- Raises the four-pin power socket of a servo motor off its housing and encloses the soldered leads.
- Datum: the housing's flat top, at the block's centre.
- Below: a 1 mm rubber gasket to be squeezed to 0.8 mm, a grommet with three leads, and an earth screw 5 mm high. The housing is bare metal here, and the block must be earthed through it.
- Above: another 1 mm rubber gasket to be squeezed to 0.8 mm, and on it a socket with a 38 mm square flange; its insert, 24 mm across, and solder cups reach 6.5 mm down from the flange.
- Four M3 screws on a 30 mm square run through socket and block into the housing.
- Each lead is about 70 to 80 mm long and must lie inside in a loose turn, so that the socket can be lifted off for soldering.
- At most 35 mm high; IP65; knocks in transit.
- 10,000 a year.

The block is a thick-walled frame open at both ends, which is easy to die-cast in A380. Both ends are then milled flat for the gaskets.

It is 40 mm square at mid-height. Draft and the rounded top edge leave a flat 39 mm square on top, 0.5 mm more than the socket's flange on each side. At 23 mm high, it leaves about 12 mm between the solder cups and the earth screw, where the leads lie in their loose turn. The room inside is 34 mm square at the foot, narrowing with 2° of draft, and the walls are 3 mm or more. Bosses of 4 mm radius in the corners carry the long screws straight through in 3.4 mm holes, so the block needs no threads.

The foot has a round recess, 49 mm across and 0.8 mm deep, for the gasket. It leaves four corners that stand on the housing. They stop the squeeze at 0.8 mm and, kept free of paint, earth the block.

CAD program (build123d, mm):

```python
"""Power block."""

import math
from build123d import *

CAST_EDGE = 1.5
CLEAR = {3: 3.4, 4: 4.5, 5: 5.5}
STOCK, DRAFT, CORE_DRAFT = 0.5, 1, 2  # machining stock, outside and inside draft
BLOCK = 40
BLOCK_H = 23
BLOCK_CORNER = 3
BLOCK_ROOM = 34
ROOM_CORNER = 1.8
BOSS_R = 4
GASKET_T = 1
GASKET_SEAT_D = 49
SQUEEZED = 0.8
SOCKET_PITCH = 30
SOCKET_M = 3


def tan(degrees):
    return math.tan(math.radians(degrees))


def square_of(pitch, x=0, y=0):
    return [(x + a * pitch / 2, y + b * pitch / 2) for a, b in ((1, 1), (-1, 1), (-1, -1), (1, -1))]


SOCKET_HOLES = square_of(SOCKET_PITCH)
UP = (Align.CENTER, Align.CENTER, Align.MIN)


def terminal_room(plane, depth=0):
    """The room under a socket, between the four screw bosses, at a depth along its drafted core."""
    inset = depth * tan(CORE_DRAFT)
    with BuildSketch(plane) as sketch:
        Rectangle(BLOCK_ROOM - 2 * inset, BLOCK_ROOM - 2 * inset)
        with Locations(*square_of(SOCKET_PITCH + 2 * BOSS_R)):
            RectangleRounded(4 * BOSS_R + 2 * inset, 4 * BOSS_R + 2 * inset, BOSS_R + inset, mode=Mode.SUBTRACT)
        fillet(sketch.vertices().filter_by(lambda v: max(abs(v.X), abs(v.Y)) > BLOCK_ROOM / 2 - inset - 0.01), ROOM_CORNER - inset)
    return sketch.sketch


def cast_power_block():
    with BuildPart() as block:
        with BuildSketch(Plane.XY.offset(-STOCK)):
            RectangleRounded(BLOCK + STOCK, BLOCK + STOCK, BLOCK_CORNER)
        extrude(amount=BLOCK_H + 2 * STOCK, taper=DRAFT)
        fillet(block.edges().group_by(Axis.Z)[-1], CAST_EDGE)
        loft([terminal_room(Plane.XY.offset(depth - STOCK), depth) for depth in (0, BLOCK_H + 2 * STOCK)], ruled=True, mode=Mode.SUBTRACT)
    return block.part


with BuildPart() as block:
    add(cast_power_block())
    Box(2 * BLOCK, 2 * BLOCK, BLOCK_H, align=UP, mode=Mode.INTERSECT)
    # the gasket's seat leaves four corners, which stand on the housing's bare metal and earth the block
    Cylinder(GASKET_SEAT_D / 2, SQUEEZED * GASKET_T, align=UP, mode=Mode.SUBTRACT)
    with Locations(*SOCKET_HOLES):
        Hole(CLEAR[SOCKET_M] / 2)

result = block.part
```
